In a 400 V cabinet some flat copper bars must be joined face to face across a gap of exactly 40 mm, to let other phases pass between or to set a bar further back. The piece in the gap carries 687 A continuously from one bar to the other and is clamped by one M12 bolt through its middle. The narrowest bar is 40 mm wide, and nothing may stand out beyond its edges. The air round it reaches 60 C. Seven joints per cabinet make 4200 pieces a year.

The current enters and leaves through the end faces, and the bolt presses on the same faces. A plain thick ring does both jobs, so I turn it from round copper bar.

At 35 mm diameter it stays 2.5 mm inside the edges of a 40 mm bar. The bore is 13.5 mm, which lets the M12 bolt pass freely. That leaves 819 mm2 of copper, so 687 A is only 0.84 A/mm2, and the ring itself makes less than 1 W of heat.

The length is 40 mm. Both ends are faced on the lathe, because they are the contacts and have to be flat and parallel. Tin plating keeps them from oxidising in warm air. The ring has no right way round, so it cannot be fitted wrongly.

The part in FreeCAD (millimetres):

```python
"""Feeder spacer."""

import FreeCAD as App
import Part
from FreeCAD import Vector

SPACER_D = 35
SPACER_H = 40
CLEAR = {2.9: 3.2, 3.9: 4.5, 4: 4.5, 4.8: 5.5, 5: 5.5, 5.5: 6, 6: 6.6, 8: 9, 10: 11, 12: 13.5}

d = SPACER_D
hole = CLEAR[12]
h = SPACER_H

body = Part.makeCylinder(d / 2, h)
bore = Part.makeCylinder(hole / 2, h + 2, Vector(0, 0, -1))

result = body.cut(bore)
Part.show(result)
```
